Above the shoulder of a motion-recording arm, a flat link runs backward from a vertical joint to a corner bracket that turns the chain downward. All distances are from the joint's axis.

The joint housing has a 22 mm nose that passes through the link, four M3 screws on a 30 mm circle at 45° to the link, and two 4 mm stop pins at 14 mm radius on the link's centreline. Screws and nuts are sized for a 4 mm link. The bracket is 36 mm wide with its inside corner at 128 mm. Its M3 screws stand at 102 and 112 mm and its 2 mm squaring pins at 107 mm, all in two rows 24 mm apart. A push on the wearer's arm against a stop can bend the link flatwise with 15 N m or twist it with 18 N m, and it must spring back. Five a year, indoors.

Flatwise bending picks the alloy. Where a window and two screw holes lie side by side, 17.2 mm of the 36 mm width is left, so the modulus is 17.2 × 4² / 6 = 46 mm³ and 15 N m gives about 330 MPa. 6061-T6 would stay bent. 7075-T6, at about 460 MPa, springs back. The twist is harder to sum across the windows and is to be tested.

The outline, windows and screw holes are laser-cut from 4 mm sheet. Only the two 2 mm pin holes are drilled, since they set the corner's squareness.

The nose gets a 22.3 mm hole, and one 4.2 mm slot across it passes both stop pins and clocks the housing. Two rows of 3.4 mm holes run at 10 mm pitch from 32 mm, so that they land on the bracket's 102 and 112. Three windows, 12 mm wide, take out weight between the rows. The link ends at 118 mm, short of the corner.

CAD program (build123d, mm):

```python
"""Top arm."""

import math
from build123d import *

HOUSING_TURNS = (0, 0, 180, 0, 90)  # of each joint's housing on its link, this one first; they set the line of the stop pins
FLEXION = 2  # this joint turns too far for a pair of pins, and stops on a post further out
LINK_W, LINK_T = 36, 4  # as wide as the bracket, and as thick as the screws and nuts are sized for
LINK_CORNER = 3
TAIL = 20  # past a joint's axis
HEAD_BLEND = 10
PITCH, ROW = 10, 12  # two rows of holes
FIRST_HOLE, FIRST_SHOULDER_HOLE = 30, 32
M3_CLEAR = 3.4
WINDOW_W, WINDOW_L, WINDOW_WEB, WINDOW_R = 12, 34, 10, 2
WINDOW_FROM, WINDOW_END = 27, 7
PILOT_PLAY = 0.3
GAP = 6  # between the two links of a joint
TOP = 128  # shoulder centre to the top housing
BACK = 128  # to the rear housing
SIDE = 168  # to the side housing
TOP_ARM_L = 118
LAP_PIN_D = 2
LAP_PIN_AT = 25
M4_CLEAR = 4.5
HOUSING_PCD = 30
NOSE_D = 22
PIN_R = 14
PIN_NOTCH = 4.2
STOP_POST_AT = (25, -ROW)
HUB_PCD = 18
HUB_PILOT_D = 11


def flat_piece(blank, thickness):
    with BuildPart() as piece:
        extrude(blank, thickness, dir=(0, 0, 1))
    return piece.part


def ring(diameter, count=4, first=45):
    """Points on a bolt circle."""
    turns = [math.radians(first + 360 * n / count) for n in range(count)]
    return [(diameter / 2 * math.cos(a), diameter / 2 * math.sin(a)) for a in turns]


def housing_seat(joint):
    """Pilot and four screws of a joint housing, and the notches of its stop pins or the hole of the stop post."""
    with BuildSketch() as holes:
        Circle((NOSE_D + PILOT_PLAY) / 2)
        with Locations(*ring(HOUSING_PCD)):
            Circle(M3_CLEAR / 2)
        if joint == FLEXION:
            with Locations(STOP_POST_AT):
                Circle(M4_CLEAR / 2)
        else:
            SlotCenterToCenter(2 * PIN_R, PIN_NOTCH, rotation=HOUSING_TURNS[joint])
    return holes.sketch


def ladder_blank(length, seat, first=FIRST_HOLE, head=0):
    """A link from its joint's axis along +x: two rows of holes, windows between them."""
    room = length - WINDOW_END - WINDOW_FROM + WINDOW_WEB
    count = math.ceil(room / (WINDOW_L + WINDOW_WEB))
    window, tail = room // count - WINDOW_WEB, LINK_CORNER if head else TAIL
    with BuildSketch() as blank:
        with Locations(((length - tail) / 2, 0)):
            RectangleRounded(length + tail, LINK_W, LINK_CORNER)
        if head:
            Circle(head / 2)
            fillet(blank.vertices().filter_by_position(Axis.X, 1, head / 2).filter_by(lambda v: abs(v.Y) > ROW), HEAD_BLEND)
        with Locations(*[(x, y) for x in range(first, length - 4, PITCH) for y in (-ROW, ROW)]):
            Circle(M3_CLEAR / 2, mode=Mode.SUBTRACT)
        with Locations(*[(WINDOW_FROM + window / 2 + n * (window + WINDOW_WEB), 0) for n in range(count)]):
            RectangleRounded(window, WINDOW_W, WINDOW_R, mode=Mode.SUBTRACT)
        add(seat, mode=Mode.SUBTRACT)
    return blank.face()


def top_arm_blank():
    return ladder_blank(TOP_ARM_L, housing_seat(0), FIRST_SHOULDER_HOLE)


def lap_pins(heel):
    """Where a link is drilled for its two spring pins, if its bracket's heel lies at x = heel."""
    return [(heel - LAP_PIN_AT, row) for row in (-ROW, ROW)]


TOP_ARM_PINS, REAR_LINK_PINS, SHOULDER_BAR_PINS, SIDE_ARM_PINS = map(lap_pins, (BACK + LINK_T, TOP + LINK_T, SIDE + LINK_T, BACK - GAP))
blank = top_arm_blank()
hub = False
pins = TOP_ARM_PINS
fold = None

sheet = fold.bend(blank) if fold else flat_piece(blank, LINK_T)
with BuildPart() as link:
    add(sheet)
    if hub:
        Hole(HUB_PILOT_D / 2)
        with Locations(*ring(HUB_PCD)):
            Hole(3 / 2)  # M3
    if pins:
        with Locations(*pins):
            Hole(LAP_PIN_D / 2)

result = link.part
```
